A 19 inch monitor hangs beside the machine on a fixed arm. Design the arm between its two end plates, both of mild steel.

The datum is the point where the arm's axis meets the wall plate. That plate is upright, 60 mm wide and 140 mm high. Its screw heads, 10.5 mm across, sit 56 mm above and below the axis and must stay reachable. The arm leaves level, turned 15 degrees from square toward the operator.

The monitor's plate is 120 mm wide and lies against the arm's front side, centred 260 mm along it; it starts 30 mm below the axis and rises past the arm. The monitor weighs 3.1 kg. Someone may push or lean on its far edge, 482 mm out, with 100 N in any direction. Dry indoor air; 30 a year.

The push can come from the front or from above, so the arm needs a closed section. Rectangular tube, 80 x 30 x 2 mm in S235, welds to both plates and is a stock size.

A push from the front bends it the weak way: 100 N x 482 mm / 4430 mm³ = 10.9 MPa. From above, with the monitor's weight, it sees about 7 MPa. Strength is ample; the 80 mm height mainly gives the monitor's plate a long seam. It also leaves more than 10 mm to the wall plate's screw heads.

The 15 degrees come from one mitred saw cut at the wall, so no bend or wedge is needed. The other end is cut square at 320 mm, level with the monitor plate's far edge, and is left open for a plastic plug.

CAD program (build123d, mm):

```python
"""Monitor arm."""

from build123d import *

SHEET = 2
MONITOR_YAW = 15
ARM_SECTION = (30, 80)
ARM_REACH = 290
ARM_CORNER = 4


def tube(width, height, wall, radius):
    with BuildSketch() as section:
        RectangleRounded(width, height, radius)
        RectangleRounded(width - 2 * wall, height - 2 * wall, radius - wall, mode=Mode.SUBTRACT)
    return section.sketch


with BuildPart() as arm:
    extrude(Plane.YZ.offset(20) * tube(*ARM_SECTION, SHEET, ARM_CORNER), amount=-ARM_REACH - 50)
    split(bisect_by=Plane.YZ.rotated((0, 0, -MONITOR_YAW)), keep=Keep.BOTTOM)

result = arm.part
```
